Our high-inertia servo motor needs a flywheel on its shaft, adding at least 13 kg cm² for no more than 1.1 kg.

The shaft seat is 26.04 mm in diameter and 17.5 mm long, behind a 30 mm shoulder that the part seats against. A bearing follows right behind the seat; keep clear of its inner ring. Measured rearward from the shoulder, the rear housing begins at 18.5 mm. A cable guard sits 54.3 mm from the axis, so nothing may swing beyond that.

It turns at up to 3,000 rpm, both ways, with constant starts and stops. At the motor's peak of 14.3 N m this part takes about 10.5 N m of it through its seat. The motor is closed and dry inside. Yearly need: 20,000.

Inertia grows with the fourth power of radius, so the disc uses the room outward: 106 mm across, 1.3 mm inside the guard, and 17.5 mm thick at the rim. A 66 mm recess from the rear leaves an 8 mm web and removes metal that adds mass but little inertia. The result is about 16 kg cm² for 1.0 kg.

C45 is forged with the recess in it, which saves turning it out of solid. The recess walls have 7° of draft and 3 mm root radii. Bore, faces and rim are then turned, so that it runs true.

The hub is 39 mm across and 15.5 mm long, which ends 2 mm short of the bearing. Shrunk on with 0.04 mm, it presses with about 88 MPa; at a friction of 0.12 that holds some 150 N m, so no key is needed. A 1 mm chamfer at the front of the bore clears the corner at the shoulder.

The part in FreeCAD (millimetres):

```python
"""Inertia disc. Its front face, which seats on the shaft's shoulder, lies on z = 0; the rear is toward -z."""

import math
import FreeCAD as App
import Part
from FreeCAD import Vector

EDGE = 0.5  # chamfer at the rear end of the bore
DISC_SEAT_D = 26
DISC_D = 106
DISC_T = 17.5
DISC_RECESS_D, DISC_WEB, DISC_HUB_D, DISC_HUB_L = 66, 8, 39, 15.5


def lean(depth, degrees):
    """How far a wall leans over a depth."""
    return abs(depth) * math.tan(math.radians(degrees))


def section(corners):
    """Half a section (radius, z), or (radius, z, rounding) where corners are rounded, to revolve about z."""
    points = [Vector(c[0], 0, c[1]) for c in corners]
    bends = []
    for i, corner in enumerate(corners):
        p = points[i]
        if len(corner) == 2:
            bends.append([p])
            continue
        radius = corner[2]
        u = (points[i - 1] - p).normalize()
        v = (points[(i + 1) % len(points)] - p).normalize()
        half = u.getAngle(v) / 2
        setback = radius / math.tan(half)
        middle = p + (u + v).normalize() * (radius / math.sin(half) - radius)
        bends.append([p + u * setback, middle, p + v * setback])
    edges = []
    for i, bend in enumerate(bends):
        if len(bend) == 3:
            edges.append(Part.Arc(*bend).toShape())
        edges.append(Part.LineSegment(bend[-1], bends[(i + 1) % len(bends)][0]).toShape())
    return Part.Face(Part.Wire(edges))


DISC_DRAFT = 7
DISC_RECESS = [
    (DISC_RECESS_D / 2 - lean(DISC_T - DISC_WEB, DISC_DRAFT), -DISC_WEB, 3),
    (DISC_HUB_D / 2 + lean(DISC_HUB_L - DISC_WEB, DISC_DRAFT), -DISC_WEB, 3),
    (DISC_HUB_D / 2, -DISC_HUB_L, 1.5)]

bore, rim = DISC_SEAT_D / 2, DISC_D / 2
disc = section([
    (bore + 1, 0), (rim - 1, 0), (rim, -1), (rim, 1 - DISC_T), (rim - 1, -DISC_T), (DISC_RECESS_D / 2, -DISC_T), *DISC_RECESS,
    (bore + EDGE, -DISC_HUB_L), (bore, EDGE - DISC_HUB_L), (bore, -1)]).revolve(Vector(0, 0, 0), Vector(0, 0, 1), 360)

result = disc
Part.show(result)
```
